- Stands across the front of an orchard vehicle, carries a small radar and fends branches off the load behind it. The load stands on a deck, from 600 to 1,600 mm up.
- Datum: the fenders' top, on the centre line.
- Feet: an 8 mm steel plate on each fender, 54 × 104 mm, centred 740 mm out, with a slot of 32.2 × 36.6 mm for the tube, long across the vehicle.
- Radar: 0.4 kg, centred 580 mm up, on the hoop's front.
- From 400 mm up, branches leave a width of 1,400 mm.
- Top no higher than 700 mm.
- Load: a branch pushing back with 500 N, anywhere.
- Rain and spray chemicals; 100 a year.

The worst push is 500 N at a top corner, where one leg takes nearly all of it. On a 32 × 3 mm tube, 595 mm above the foot and so 617 mm along the leaning leg, that makes 500 × 617 / 1,815 = 170 MPa, which mild steel S235 stands. So one plain tube will do, with no braces to catch twigs.

Upright legs would make the hoop 1,512 mm wide at the top, more than the branches leave. I lean both legs in by 15.5°, which brings it to 1,294 mm at 400 mm up and less above. The top bar's centre lies 603 mm up, just above the radar's middle.

The hoop misses one need. Its top lies 619 mm up, so it fends branches off the deck but leaves all but the lowest 19 mm of the load bare. Even at the 700 mm allowed, 900 mm would stay bare. The load must get a guard of its own, fixed to the deck; the model below doesn't have it yet.

The tube is bent cold in two equal bends of 56 mm radius, from about 2.4 m of stock. Its ends are cut level, 15.5° off square, and stop 5 mm above the fenders all round, in holes in the feet, where they are welded. Cut square to the leaning legs, their outer edge would stand 9.3 mm up, 1.3 mm above the foot's top and out of its hole. Powder coat follows.

The part in FreeCAD (millimetres):

```python
"""Front hoop. y is up, and y = 0 lies 5 above the fenders' top; z points to the vehicle's front."""

import FreeCAD as App
import Part
from FreeCAD import Vector
from math import cos, pi, radians, tan

FENDER_Z = 600
HOOP_Z = 1203
HOOP_D = 32
HOOP_WALL = 3
HOOP_R = 56
HOOP_LEAN = 15.5
FRONT_HOOP_X = 740
END_SPARE = 10  # height left at each end for the level cut


def hoop_corners(x):
    """The tube's centre line, with the spare that is cut off 5 above the fenders' top."""
    rise = HOOP_Z - FENDER_Z - 5
    top, end = (x - y * tan(radians(HOOP_LEAN)) for y in (rise, -END_SPARE))
    return [Vector(-end, -END_SPARE, 0), Vector(-top, rise, 0), Vector(top, rise, 0), Vector(end, -END_SPARE, 0)]


x = FRONT_HOOP_X

corners = hoop_corners(x)
edges = []
start = corners[0]
for before, corner, after in zip(corners, corners[1:], corners[2:]):
    # the corners take the bender's radius
    u = (before - corner).normalize()
    v = (after - corner).normalize()
    half_turn = (pi - u.getAngle(v)) / 2
    setback = HOOP_R * tan(half_turn)
    arc_start = corner + u * setback
    arc_mid = corner + (u + v).normalize() * (HOOP_R / cos(half_turn) - HOOP_R)
    arc_end = corner + v * setback
    edges.append(Part.LineSegment(start, arc_start).toShape())
    edges.append(Part.Arc(arc_start, arc_mid, arc_end).toShape())
    start = arc_end
edges.append(Part.LineSegment(start, corners[-1]).toShape())
path = Part.Wire(edges)

outer, bore = (
    path.makePipeShell([Part.Wire(Part.makeCircle(r, corners[0], corners[1] - corners[0]))], True, False)
    for r in (HOOP_D / 2, HOOP_D / 2 - HOOP_WALL)
)
tube = outer.cut(bore)

# Both ends are cut level, to lie in the feet's holes all round
tube = tube.cut(
    Part.makeBox(2 * (x + HOOP_D), 2 * END_SPARE, 2 * HOOP_D, Vector(-(x + HOOP_D), -2 * END_SPARE, -HOOP_D))
)

result = tube
Part.show(result)
```
